A servo motor in a robot's forearm must drive a small gear well ahead of it. Design the rotating link. Datum: the front face of the support bearing, with + toward the gear.

- Bearing: 15 mm bore, from −5 to 0.
- Oil seal for a 15 mm shaft, from 0.5 to 5.5, with oil in front of it.
- Driven gear: 23 teeth, module 1, 20° pressure angle, 22 mm centres, teeth from 7 to 15.
- Motor: shoulder at −160, 9 mm shaft reaching to −142.5, with a 3 mm wide key. There is no second bearing; the motor's shaft supports that end. A bought clamp collar, 14 mm bore and 8 mm wide, is available.
- From −135 to −21, another motor and its mount stand as close as 7.4 mm to the axis.

The link goes in from the front, through seal and bearing; the motor is slid on later from behind. Peak torque 1.9 Nm, reversing, at 4,220 rpm. 1,500 a year.

The neighbouring motor mount sets the diameter: a 14 mm shaft passes it with 0.4 mm to spare. That is ample for torque. At 1.9 Nm it twists about 0.05° over its length, before the later reduction.

I cut the 21-tooth pinion on the shaft itself. A separate gear would need a keyway, through which oil could creep past the seal. One piece of 16MnCr5, turned from bar and hobbed, serves both. Pinion and seal land are case-hardened, and the land is ground.

The 15 mm land runs from −6 to 7 and carries bearing and lip. A 2 mm long cone behind it eases it through the seal from the front.

At the rear, a 9 mm socket, 19 mm deep, takes the motor's shaft. The key slot goes right through the wall, and a 1.5 mm slit lies opposite. Together they part the socket into two jaws, which the collar closes without play. The key slides in as the motor comes forward.

CAD program (CadQuery, mm):

```python
"""J5 drive shaft."""

import math
import cadquery as cq

LEAD = 0.5  # lead-in chamfer
BACKLASH = 0.05  # of the module, on each gear
KEY = {8: (2, 0.8, 2), 9: (3, 1.2, 3), 12: (4, 1.5, 4), 14: (5, 2, 5), 19: (6, 2.5, 6), 25: (8, 3, 7)}  # DIN 6885 by shaft: width, height above it, height
SHAFT_SHOULDER = 7
MOTOR_SHAFT_D = 9
B6802_WIDTH = 5
INPUT_SEAL_BORE, SHAFT_COLLAR_BORE = 15, 14
PINION_MODULE, PINION_TEETH, PINION_FACE = 1, 21, 8
PINION_HUB, PINION_HUB_H = INPUT_SEAL_BORE, 7


def polar(radius, angle):
    return radius * math.cos(math.radians(angle)), radius * math.sin(math.radians(angle))


WRIST_MOTOR_X = {"J5": -760, "J6": -892}
SPUR_SEAT = -927


def turned(profile):
    """Revolves (radius, height) points about the Z axis."""
    return cq.Workplane("XZ").polyline(profile).close().revolve(360, (0, 0, 0), (0, 1, 0))


def slot(x, z0, z1, width, depth):
    """A round-ended slot along the shaft, from z0 to z1, extruded off the plane at x."""
    return (
        cq.Workplane("YZ", origin=(x, 0, (z0 + z1) / 2))
        .slot2D(z1 - z0, width, 90)
        .extrude(depth)
    )


def flank(module, teeth, backlash):
    """Radius and half angle (degrees) of an involute tooth: at the root, and at three places up its flank."""
    pitch, pressure = module * teeth / 2, math.radians(20)
    base, root, tip = pitch * math.cos(pressure), pitch - 1.25 * module, pitch + module
    involute = lambda a: math.tan(a) - a
    half = lambda r: math.degrees((math.pi * module / 2 - backlash) / (2 * pitch) + involute(pressure) - involute(math.acos(min(base / r, 1))))
    low = max(base, root)
    return [(r, half(r)) for r in (root, low, (low + tip) / 2, tip)]


def toothed_disc(module, teeth, face, z):
    shape, step = flank(module, teeth, BACKLASH * module), 360 / teeth
    root, root_half = shape[0]
    outline = cq.Workplane("XY", origin=(0, 0, z)).moveTo(*polar(root, root_half - step))
    for k in range(teeth):
        up, down = [polar(r, k * step - a) for r, a in shape], [polar(r, k * step + a) for r, a in shape]
        outline = (
            outline.lineTo(*up[0])
            .lineTo(*up[1])
            .threePointArc(up[2], up[3])
            .lineTo(*down[3])
            .threePointArc(down[2], down[1])
            .lineTo(*down[0])
        )
    return outline.close().extrude(face)


DRIVE_SHAFT_D, SOCKET_DEPTH, SHAFT_LAND = SHAFT_COLLAR_BORE, 19, (-B6802_WIDTH - 1, PINION_HUB_H)
SOCKET_SLIT = 1.5  # with the key slot opposite it, it parts the socket into two jaws, which the collar closes on the motor's shaft


def drive_shaft(axis):
    """The socket stops on the motor's shoulder; a cone leads the land through the seal, and the pinion follows."""
    start = SPUR_SEAT - WRIST_MOTOR_X[axis] + SHAFT_SHOULDER
    end = start + SOCKET_DEPTH
    radius, land, bore = DRIVE_SHAFT_D / 2, PINION_HUB / 2, MOTOR_SHAFT_D / 2
    key_width = KEY[MOTOR_SHAFT_D][0]

    shaft = turned([
        (0, start),
        (radius - LEAD, start),
        (radius, start + LEAD),
        (radius, SHAFT_LAND[0] - 2),
        (land, SHAFT_LAND[0]),
        (land, SHAFT_LAND[1]),
        (0, SHAFT_LAND[1]),
    ])
    socket = turned([(0, start), (bore, start), (bore, end), (bore - 0.1, end + 0.5), (0, end + 3.15)])
    return (
        shaft.union(toothed_disc(PINION_MODULE, PINION_TEETH, PINION_FACE, PINION_HUB_H))
        .cut(socket)
        .cut(slot(3, start - 3, end - 1, key_width, 6))
        .cut(slot(-3, start - 3 - SOCKET_SLIT / 2, end - 2 + SOCKET_SLIT / 2, SOCKET_SLIT, -6))
    )


result = drive_shaft("J5")
```
